This closes one side of a rolling laboratory cabinet, 505 × 550 mm in plan, and comes off for service.

Measured from the cabinet's centre, with z = 0 at its lower edge:
- Base tray: side wall's face at x = 250, underside at z = 1; pilots for 3.5 mm screws at x = 236, y = ±140, driven from below.
- Deck skirt: inner faces at x = 251 and y = ±273.5, inside corner radius 18.5, lower edge at z = 696. The deck's underside is at z = 713.5.
- Skirt screws: M4 at z = 704, y = 0 and ±226, driven from outside.
- Front and back panels: outer faces at y = ±273.5, edges at x = 214. Seams no wider than 2 mm. The back panel starts at z = 110; below it the base tray's rear wall shows, its face at y = 272.5 and its ends at x = ±211.
- It goes in 18 mm low and is pushed up behind the skirt.
- Wiped with ethanol; no exposed sharp edges.

Both sides use the same piece, 1200 a year.

I wrap the panel round both corners, so the cabinet's corners are smooth bends and the seams lie on the flat front and back. The corner's outer radius is 18.5, to match the inside of the skirt. The returns stop at x = 215, leaving a 1 mm seam, and end in 12 mm lips that stiffen the edge and turn the cut inward. Below the back panel the seam is too wide: from x = 215 to the tray's rear wall at x = 211 it is 4 mm, 2 mm over the limit. I ask the back panel's designer to run that panel's two edges on down to z = 2 as legs 10 mm wide, lips included, which would bring the seam there to 1 mm as well. Until that panel has them, the cabinet misses the brief on this point. The side panel's returns stay straight to suit them, so the same piece still fits both sides.

The sheet is 304, 1 mm thick, laser cut and bent. At the foot a 22 mm hem goes under the base tray, with 4.5 mm holes for the two screws. The hem stops at y = ±235, and from there the wall's lower edge runs bare round both corners. Left as square laser cuts, that edge and the hem's own would be sharp to a hand that wipes or lifts there, so the blank's whole outline is broken by 0.25 mm on both faces before it is bent. The holes stay square, since clinch nuts and screw heads cover them.

One millimetre of sheet holds barely one and a half M4 threads, so the top edge has 5.4 mm holes for clinch nuts. The panel is 711 high: its top edge hides behind the skirt, 2.5 mm under the deck. Front and rear are symmetrical, so turning it round makes the other side.

CAD program (OpenSCAD, mm):

```openscad
// Side panel.

$fn = 96;

WIDTH = 505;
DEPTH = 550;
CORNER_R = 20;
DECK_T = 1.5;
PANEL_Z = 60;
PANEL_TOP = 771;
PANEL_T = 1;
HALF_W = WIDTH / 2 - DECK_T;  // outer faces of the panels
HALF_D = DEPTH / 2 - DECK_T;
SEAM_X = 214;
SEAM_GAP = 1;
LIP = 12;
HEM = 22;
SCREW_Z = 764;
SIDE_SCREWS = [-226, 0, 226];
CLEAR = 4.5;
CLINCH = 5.4;
HEM_SCREW = 140;
HEM_IN = 15;
EDGE_BREAK = 0.25;  // chamfer on both faces of the blank's outline
eps = 0.01;

t = PANEL_T;
high = PANEL_TOP - PANEL_Z - 2 * PANEL_T;
y = DEPTH / 2 - CORNER_R;
lip_x = SEAM_X + SEAM_GAP + 2 * t;

// Profile of a square bend and its leg: the sheet's outer face runs out along +x,
// the leg rises along +y. Its tip is broken on both faces; the root reaches back
// into the sheet, past the broken tip of a leg that it continues.
module flange(rise, t, r) {
    step = 360 / $fn;
    polygon(concat(
        [[-EDGE_BREAK - eps, 0]],
        [for (a = [0 : step : 90]) [(r + t) * sin(a), (r + t) * (1 - cos(a))]],
        [[r + t, rise - EDGE_BREAK], [r + t - EDGE_BREAK, rise],
         [r + EDGE_BREAK, rise], [r, rise - EDGE_BREAK]],
        [for (a = [90 : -step : 0]) [r * sin(a), r + t - r * cos(a)]],
        [[-EDGE_BREAK - eps, t]]
    ));
}

// Plan section of the wall with its rounded corners and seam lips
module section() {
    translate([HALF_W - t, -y]) square([t, 2 * y]);
    for (m = [0, 1]) mirror([0, m]) {
        translate([HALF_W, y]) rotate(90)
            flange(HALF_W - lip_x, t, CORNER_R - DECK_T - t);
        translate([lip_x, HALF_D]) rotate(180)
            flange(LIP, t, t);
    }
}

// Cutter's section: centred on a square edge, it leaves the chamfer
module nick() {
    circle(EDGE_BREAK, $fn = 4);
}

// Cutters for both faces of a flange's end, along its profile;
// they start on the flat sheet, run before the bend.
module flange_break(rise, t, r, run = 0) {
    for (q = [r, r + t]) translate([0, r + t, 0]) {
        translate([-run - eps, -q, 0]) rotate([0, 90, 0])
            linear_extrude(run + 2 * eps) nick();
        rotate(-90) rotate_extrude(angle = 90) translate([q, 0]) nick();
        translate([q, -eps, 0]) rotate([-90, 0, 0])
            linear_extrude(rise - r - t + 2 * eps) nick();
    }
}

// Cutters for the wall's top or bottom edge, round both corners to the lips' ends
module section_break(run) {
    for (m = [0, 1]) mirror([0, m, 0]) {
        translate([HALF_W, y, 0]) rotate(90)
            flange_break(HALF_W - lip_x, t, CORNER_R - DECK_T - t, run);
        translate([lip_x, HALF_D, 0]) rotate(180)
            flange_break(LIP, t, t);
    }
}

difference() {
    union() {
        translate([0, 0, 2 * t]) linear_extrude(high) section();

        // hem along the bottom edge
        translate([HALF_W, 0, 2 * t])
            rotate([-90, 0, 0]) rotate([0, 0, 90])
                linear_extrude(2 * (y - CORNER_R), center = true)
                    flange(HEM, t, t);
    }

    for (k = SIDE_SCREWS)
        translate([HALF_W, k, SCREW_Z - PANEL_Z]) rotate([0, 90, 0])
            cylinder(d = CLINCH, h = 8, center = true);

    for (s = [-1, 1])
        translate([HALF_W - HEM_IN, s * HEM_SCREW, 0])
            cylinder(d = CLEAR, h = 8, center = true);

    // broken edges: the top, the foot beside the hem, and the hem's ends
    translate([0, 0, 2 * t + high]) section_break(y);
    translate([0, 0, 2 * t]) section_break(CORNER_R);
    for (s = [-1, 1])
        translate([HALF_W, s * (y - CORNER_R), 2 * t])
            rotate([-90, 0, 0]) rotate([0, 0, 90])
                flange_break(HEM, t, t);
}
```
